Please design the front of an inset drawer for a white chest; we need 8,000 a year. Datum: mid-width, at the lower edge of the drawer box.

The case opening is 730 mm wide. The nearest piece below is 20 mm under the datum, the nearest above 164.5 mm over it. The box behind is 703.8 mm wide. Cam bolts must stand out of the front's rear face at x = ±345.9, heights 40 and 114, and at x = 0, height 9. They screw in 11 mm deep. The box's floor is a sheet 4 mm thick and 688.8 mm wide, its underside at height 21, and it reaches 4.5 mm into the front.

Two knobs are held by M4 screws from inside. Expect a 133 N pull on one knob and 267 N pressing down on the open front. The face must show nothing but the knobs.

The face must stay unbroken apart from the knobs, so the bolts get blind holes from behind. I chose 15 mm MDF: the 4 mm bolt holes go 12 mm deep and leave 3 mm under the paint.

At 724 × 180.5 mm, the front has 3 mm of gap at each side and 2 mm above and below. The visible edges are rounded by 1 mm.

The floor's groove is 4.7 mm wide and 5 mm deep, which gives the sheet 0.7 mm of play in thickness and 0.5 mm at its edge. It stops at 694.5 mm long, inside the width of the box, so its ends never show.

Two 4.5 mm holes for the knob screws sit at mid-height, 418 mm apart, for one hand each. The panel is sawn, then grooved and bored on the router, and painted.

CAD program (CadQuery, mm):

```python
"""Drawer front. y runs up from the lower edge of the box."""

import cadquery as cq

BOARD = 15  # top and bottom; the same for sides and drawer fronts
OPENING_W = 730
RAIL_T = 18
FRONT_W, FRONT_H, FRONT_R = 724, 180.5, 1
KNOB_SPAN = 418
KNOB_HOLE = 4.5
WALL = 12
FLOOR_T = 4
GROOVE_DEPTH, GROOVE_PLAY, SHEET_IN = 5, 0.7, 4.5  # for its floor
BOX_UP, FLOOR_UP = 18, 21  # the box over the front's lower edge, the floor over the box's
CORNER_UP = (40, 114)  # cams at the box's front corners
SLIDE_GAP = 13.1
CAM_AXIS = 6
BOLT_PILOT = 4
FACE_DEPTH = 12
BOX_W = OPENING_W - 2 * SLIDE_GAP
INSIDE_W = BOX_W - 2 * WALL
FLOOR_W = INSIDE_W + 2 * SHEET_IN
FLOOR_GROOVE, FLOOR_GROOVE_UP = FLOOR_T + GROOVE_PLAY, FLOOR_UP + (FLOOR_T + GROOVE_PLAY) / 2
FLOOR_SLOT_L = FLOOR_W + FLOOR_GROOVE + 1
FRONT_BOLTS = [(s * (BOX_W / 2 - CAM_AXIS), v) for s in (-1, 1) for v in CORNER_UP] + [(0, FLOOR_UP - RAIL_T + CAM_AXIS)]

middle = FRONT_H / 2 - BOX_UP
front = (
    cq.Workplane("XY")
    .center(0, middle)
    .rect(FRONT_W, FRONT_H)
    .extrude(-BOARD)
    .faces("<Z")
    .edges()
    .fillet(FRONT_R)
)
front = (
    front.faces(">Z")
    .workplane(origin=(0, 0, 0))
    .pushPoints([(0, FLOOR_GROOVE_UP)])
    .slot2D(FLOOR_SLOT_L, FLOOR_GROOVE)
    .cutBlind(-GROOVE_DEPTH)
    .pushPoints(FRONT_BOLTS)
    .hole(BOLT_PILOT, FACE_DEPTH)
    .pushPoints([(s * KNOB_SPAN / 2, middle) for s in (-1, 1)])
    .hole(KNOB_HOLE)
)

result = front
```
